Inside a sealed, unvented cabinet, a motor controller, a radio receiver and a circuit board need a common base that also takes away their heat, about 100 W.

Positions (across, up) in mm from the plate's middle:
- Four M8 bolts at (±112, ±110) clamp it, through the cabinet's 2 mm back, to a thick steel end plate.
- Controller: M4 at (±89, -57). Receiver: M4 at (90, -4) and (90, 94).
- Board posts: M3 at -115, -30 and 55 across, each at 12 and 92 up.
- It goes in, fully fitted, through a door opening of 262 x 263 mm.
- Screws are driven from the front only.
- 100 a year.

The heat has one way out, backward into the steel, so the plate should conduct well and touch over its whole area. Aluminium 6061-T6 does both, and it takes threads. At 250 x 244 mm it passes the door opening with 12 mm to spare in width and 19 mm in height.

The thickness follows from the screws. Threads 8 mm deep, with room for the drill's point, need about 10.5 mm for M4. In a 12 mm plate they stay blind, so the back remains flat against the cabinet. The 12 mm add only about 0.1 K: 100 x 0.012 / (167 x 0.061).

The outline, with 5 mm corners, and the four 9 mm bolt holes are laser-cut. The ten small holes are then drilled and tapped from the front, so the units can be mounted on the bench and the plate bolted in as one.

The model, in FreeCAD:

```python
"""Control plate."""

import FreeCAD as App
import Part
from FreeCAD import Vector

MOUNT_W = 250
MOUNT_H = 244
MOUNT_T = 12
MOUNT_BOLTS = (224, 220)
CONTROLLER_AT, RECEIVER_AT, BOARD_AT = (0, -57), (90, 45), (-30, 52)
GEAR_SCREW_PITCH = 98
CONTROLLER_SCREW_PITCH = 178
BOARD_HOLES = (85, 80, 3, 2)


def half_section(points):
    """A turned outline of (radius, z) points, to revolve about Z."""
    outline = [Vector(r, 0, z) for r, z in points]
    return Part.Face(Part.makePolygon(outline + outline[:1]))


def drilled(d, depth):
    """Half the section of a blind hole that goes down from z = 0 and ends in the drill's point."""
    return [(0, 0), (d / 2, 0), (d / 2, -depth), (0, -depth - 0.3 * d)]


PITCH = {3: 0.5, 4: 0.7, 5: 0.8, 6: 1, 8: 1.25, 10: 1.5, 12: 1.75, 16: 2}
TAP_DRILL = {3: 2.5, 4: 3.3, 5: 4.2, 6: 5, 8: 6.8, 10: 8.5, 12: 10.2, 16: 14}


def tapped_hole(d, depth):
    """A blind thread down from z = 0, drilled two pitches deeper."""
    section = half_section([(0, 0), (d / 2, 0), (d / 2, -depth), (TAP_DRILL[d] / 2, -depth), *drilled(TAP_DRILL[d], depth + 2 * PITCH[d])[2:]])
    return section.revolve(Vector(0, 0, 0), Vector(0, 0, 1), 360)


def pair(at, pitch, across=False):
    return [(at[0] + s * pitch / 2, at[1]) if across else (at[0], at[1] + s * pitch / 2) for s in (-1, 1)]


def grid(at, dx, dy, nx, ny):
    return [(at[0] + (i - (nx - 1) / 2) * dx, at[1] + (j - (ny - 1) / 2) * dy) for i in range(nx) for j in range(ny)]


CONTROL_SCREWS = pair(CONTROLLER_AT, CONTROLLER_SCREW_PITCH, True) + pair(RECEIVER_AT, GEAR_SCREW_PITCH)
BOARD_POSTS = grid(BOARD_AT, *BOARD_HOLES)
MOUNT_THREAD = 8
threads = {4: CONTROL_SCREWS, 3: BOARD_POSTS}

plate = Part.makeBox(MOUNT_W, MOUNT_H, MOUNT_T, Vector(-MOUNT_W / 2, -MOUNT_H / 2, 0))
corners = [e for e in plate.Edges if e.BoundBox.ZLength > MOUNT_T / 2]
plate = plate.makeFillet(5, corners)

holes = [Part.makeCylinder(9 / 2, MOUNT_T + 2, Vector(x, y, -1)) for x, y in grid((0, 0), *MOUNT_BOLTS, 2, 2)]
for d, places in threads.items():
    thread = tapped_hole(d, MOUNT_THREAD)
    holes += [thread.translated(Vector(x, y, MOUNT_T)) for x, y in places]

result = plate.cut(holes)
Part.show(result)
```
